We need 1,200 journals a year for the cranks that lift a mower's deck. Each crank swings through 49 degrees on one journal, in wet grass and dust.

- The crank's hub is 36 mm long. It has a plain bush at each end, of 25 mm bore and 15 mm length.
- Shim rings of 25.2 mm bore lie at both ends of the hub, 3 mm in all at each.
- An M12 bolt runs through the journal. It clamps it with about 40 kN between a steel boss 30 mm across and a washer of 37 mm, bored 13 mm.
- The actuator pushes off centre. The outer bush can press with 8.1 kN, and the inner one with 5.1 kN the other way; their middles are 21 mm apart.

The bolt must be fully tight while the crank still swings freely.

The bolt can only be tight if it clamps something longer than the crank. Hub and shims take 42 mm, so the journal is 43 mm long, which leaves 1 mm of end float in all.

The outside is 24.92 mm, for 0.08 mm of running play in the bushes. The bore of 12.2 mm keeps the journal close to central on its bolt.

The offset load bends it with 5.1 kN × 21 mm = 107 N m. On a section modulus of 1,430 mm³ that is 75 MPa. The clamp force on 371 mm² gives 108 MPa of compression, so the ends stay shut on boss and washer.

It is turned from bar in free-cutting steel, zinc plated against the wet. Both outer edges are broken by 0.3 mm, so that it enters the lined bushes without scraping them.

CAD program (CadQuery, mm):

```python
"""Pivot journal."""

import cadquery as cq

CLEAR = {3: 3.4, 4: 4.5, 5: 5.5, 6: 6.6, 8: 9, 10: 10.5, 12: 12.5}  # clearance holes
JOURNAL_PLAY = 0.08
CRANK_HUB_L = 36
PIVOT_BUSH = (28, 25, 15)
SHIM, PIVOT_FLOAT = (35, 25.2, 3), 0.5  # shims either side of a hub are shared out to suit the welded frame
PIVOT_L = CRANK_HUB_L + 2 * (SHIM[2] + PIVOT_FLOAT)

d = PIVOT_BUSH[1] - JOURNAL_PLAY
bore = CLEAR[12] - 0.3
length = PIVOT_L
lead = 0.3

result = (
    cq.Workplane("XY")
    .circle(d / 2)
    .circle(bore / 2)
    .extrude(length)
    .faces("<Z or >Z")
    .edges(cq.selectors.RadiusNthSelector(-1))
    .chamfer(lead)
)
```
